Cap for a robot's nose, between shell and deck; 60 a year. x runs forward from the tub's end wall, y across to the robot's right, z up from the ground.

The shell is 312 wide and reaches x = 75. Its upper edge is at z = 205 there and rises 30.5° toward the wall. Seen from above, its front is straight between corners at y = ±75, rounded 80, and slants back from there to corners with the flanks at x = 55, rounded 34. The deck's top is at z = 254.

The cap carries a control panel, 5 thick, 244 × 47, tapering to 152 at its lower edge. The panel slopes 23° forward, with its middle at x = 38.5, z = 238. Its M4 screws sit at y = ±110, 12.5 up the slope. Fittings fill ±79 × ±17 of it and reach 18 behind.

M4 screws come through the wall at y = ±36, z = 224. Leads come through 24 mm grommets at y = ±60, z = 224; one 2.5 mm lead goes down to a lamp at x = 17, y = 78. Rain must reach neither fittings nor grommets.

The cap is a skin and a dry room in one, which only printing makes in one piece at this volume. I choose PA12 powder, painted.

Outside, an upright rim 5 mm high follows the shell's edge, then a bevel leads up to the panel. The panel lies 4 mm deep in a recess, so its edge is guarded and it stands 1 mm proud. The seat under it is 5 mm thick.

Behind the panel's 164 × 36 window, walls of 2.5 mm form a closed room, 168 mm wide. It opens toward the wall, through a port of 148 × 25 that takes in both grommets and both screws. A foam gasket round that port, squeezed from 3 to 2 mm, seals it. A second gasket lies round the window in a groove 1.8 mm deep, and is squeezed by 40% when the panel is screwed down. The lamp's lead leaves by an 8 mm hole in the floor, which takes a grommet.

Four bosses hold M4 inserts, two for the panel and two for the wall's screws.

CAD program (CadQuery, mm):

```python
"""Nose cap. Here the nose points to -x, and the outer face of the tub's end wall is x = -197; y and z are the brief's."""

import math
import cadquery as cq

FRONT, REAR = -1, 1
FAR = 400  # beyond every piece
INSERT = {3: 4, 4: 6}  # length of the heat-set inserts
TUB_X = 197
TUB_TOP = 248
DECK_T = 4
GASKET_T = 2
DECK_Z = TUB_TOP + GASKET_T + DECK_T
BULKHEAD_HOLES = [(-60, 224), (60, 224)]
WALL = 3
SEAM = 0.3
BODY_Y = 156
END_X = {FRONT: 272, REAR: 247}
NOSE_FLAT_Y, NOSE_FLAT_R, NOSE_CORNER_X, NOSE_R, TAIL_R = 75, 80, 252, 34, 50
CAP_FOOT = (205, 30.5)  # height at the tip, and slope of the shell's upper edge
CAP_SLOPE, CAP_RIM, CAP_RISE, CAP_INSET, CAP_T, CAP_RECESS = 23, 5, 24, 16, 9, 4
CAP_ROOM, CAP_FLOOR_Z, CAP_ROOM_WALL = (251, 84), 198, 2.5  # the sealed room behind the panel: how far out, and half its width
CAP_PORT, CAP_PORT_RIM, LAMP_DROP = (148, 25), 5.5, (214, 78)  # where it opens on the bulkhead's grommets, and where the lamp's lead leaves its floor
CAP_SCREWS = [(-36, 224), (36, 224)]
PANEL_X = 235.5
PANEL_HALF = [(76, -23.5, 12), (122, 2, 12), (122, 23.5, 6)]
PANEL_SCREW = (110, 12.5)
PANEL_WINDOW, PANEL_WINDOW_R, PANEL_GASKET_W, PANEL_GROOVE = (164, 36), 9, 3, 1.8
LAMP_LEAD_HOLE = 8


def polygon(corners):
    """A sketch through corners (u, v); the third number rounds that corner."""
    points = [c[:2] for c in corners]
    shape = cq.Sketch().polygon([*points, points[0]])
    for u, v, r in corners:
        shape = shape.reset().vertices(cq.selectors.NearestToPointSelector((u, v, 0))).fillet(r)
    return shape.reset()


def both_sides(half):
    """Corners that run on, mirrored in u."""
    return [*half, *[(-c[0], *c[1:]) for c in reversed(half)]]


def rounded(w, h, r, at=((0, 0),)):
    return cq.Sketch().push(list(at)).rect(w, h).reset().vertices().fillet(r).reset()


def tilted(angle):
    """The normal of a plane that rises from the nose toward the middle."""
    return (FRONT * math.sin(math.radians(angle)), 0, math.cos(math.radians(angle)))


panel = cq.Plane(
    origin=(FRONT * PANEL_X, 0, DECK_Z - (PANEL_X - TUB_X) * math.tan(math.radians(CAP_SLOPE))),
    xDir=(0, FRONT, 0),
    normal=tilted(CAP_SLOPE),
)
back = cq.Plane(origin=(FRONT * TUB_X, 0, 0), xDir=(0, FRONT, 0), normal=(FRONT, 0, 0))


def on_panel(lift=0):
    return cq.Workplane(panel).workplane(offset=lift)


def below_panel(lift=0):
    return on_panel(lift).rect(4 * FAR, 4 * FAR).extrude(-2 * FAR)


def plan(inset=0):
    """The body's outline seen from above."""
    half = [
        (inset - END_X[FRONT], NOSE_FLAT_Y, NOSE_FLAT_R - inset),
        (inset - NOSE_CORNER_X, BODY_Y - inset, NOSE_R - inset),
        (END_X[REAR] - inset, BODY_Y - inset, TAIL_R - inset),
    ]
    return polygon([*half, *[(x, -y, r) for x, y, r in reversed(half)]])


def hull(inset=0):
    return cq.Workplane("XY", origin=(0, 0, -FAR)).placeSketch(plan(inset)).extrude(2 * FAR).val()


def outline(inset, lift):
    """The hull's outline on the plane that passes the body's tip at a height and rises toward the middle."""
    z, angle = CAP_FOOT
    slope = cq.Face.makePlane(4 * FAR, 4 * FAR, (FRONT * END_X[FRONT], 0, z + lift), tilted(angle))
    return slope.intersect(hull(inset)).Faces()[0].outerWire()


def bevel(wall=0):
    """The body's end between its outline on a slope and a smaller outline higher, after an upright rim."""
    steps = [(0, 0), (0, CAP_RIM), (CAP_INSET, CAP_RISE)]
    loft = cq.Solid.makeLoft([outline(i + wall, lift) for i, lift in steps], True)
    outside = cq.Workplane("YZ", origin=(FRONT * (TUB_X + SEAM), 0, 0)).rect(4 * FAR, 4 * FAR).extrude(-FAR)
    return cq.Workplane(obj=loft).intersect(outside)


def cap_room(wall=0):
    """The room behind the panel, or that room with its walls, which run up into the cap's top."""
    (out, half), inner = CAP_ROOM, TUB_X + SEAM + CAP_ROOM_WALL - wall
    return (
        cq.Workplane("XY", origin=(FRONT * (out + wall + inner) / 2, 0, CAP_FLOOR_Z - wall))
        .placeSketch(rounded(out + wall - inner, 2 * (half + wall), 1 + wall))
        .extrude(DECK_Z - CAP_FLOOR_Z + wall)
        .intersect(below_panel(-wall if wall else -CAP_T))
    )


across, up = PANEL_SCREW
panel_screws = [(-across, up), (across, up)]
port = (0, BULKHEAD_HOLES[0][1])
seat = polygon(both_sides([(u + 0.4, v + math.copysign(0.4, v - 5), r) for u, v, r in PANEL_HALF]))


def port_plug(wide, depth):
    """The port, widened all round, from the bulkhead outward."""
    w, h = CAP_PORT
    return cq.Workplane(back).placeSketch(rounded(w + 2 * wide, h + 2 * wide, 10 + wide, [port])).extrude(depth)


cap = bevel().intersect(below_panel())
cap = cap.cut(bevel(WALL + 1).intersect(below_panel(-CAP_T)))
cap = cap.union(cap_room(CAP_ROOM_WALL)).cut(cap_room())

# the panel's seat, screws, window and gasket groove
cap = cap.cut(on_panel(-CAP_RECESS).placeSketch(seat).extrude(CAP_T))
cap = cap.union(on_panel(-CAP_RECESS).pushPoints(panel_screws).circle(9 / 2).extrude(-INSERT[4] - 3))  # bosses for inserts
cap = cap.cut(on_panel().pushPoints(panel_screws).circle(5 / 2).extrude(-2 * CAP_T))
cap = cap.cut(on_panel().placeSketch(rounded(*PANEL_WINDOW, PANEL_WINDOW_R)).extrude(-CAP_T - 0.5))
groove = rounded(*[size + 2 * PANEL_GASKET_W for size in PANEL_WINDOW], PANEL_WINDOW_R + PANEL_GASKET_W)
cap = cap.cut(on_panel().placeSketch(groove).extrude(-CAP_RECESS - PANEL_GROOVE))

cap = cap.union(port_plug(CAP_PORT_RIM + 2, GASKET_T + CAP_ROOM_WALL))  # seat of the gasket on the bulkhead
cap = cap.cut(port_plug(0, GASKET_T + CAP_ROOM_WALL))
cap = cap.cut(port_plug(CAP_PORT_RIM, GASKET_T))

cap = cap.union(
    cq.Workplane(back)
    .workplane(offset=GASKET_T)
    .placeSketch(rounded(12, CAP_PORT[1] + 4, 1, CAP_SCREWS))
    .extrude(INSERT[4])
)
cap = cap.union(cq.Workplane(back).pushPoints(CAP_SCREWS).circle(10 / 2).extrude(INSERT[4] + 4))
cap = cap.cut(cq.Workplane(back).pushPoints(CAP_SCREWS).circle(5 / 2).extrude(INSERT[4] + 2))

cap = cap.cut(
    cq.Workplane("XY", origin=(FRONT * LAMP_DROP[0], LAMP_DROP[1], CAP_FLOOR_Z))
    .circle(LAMP_LEAD_HOLE / 2)
    .extrude(-CAP_ROOM_WALL)
)

result = cap
```
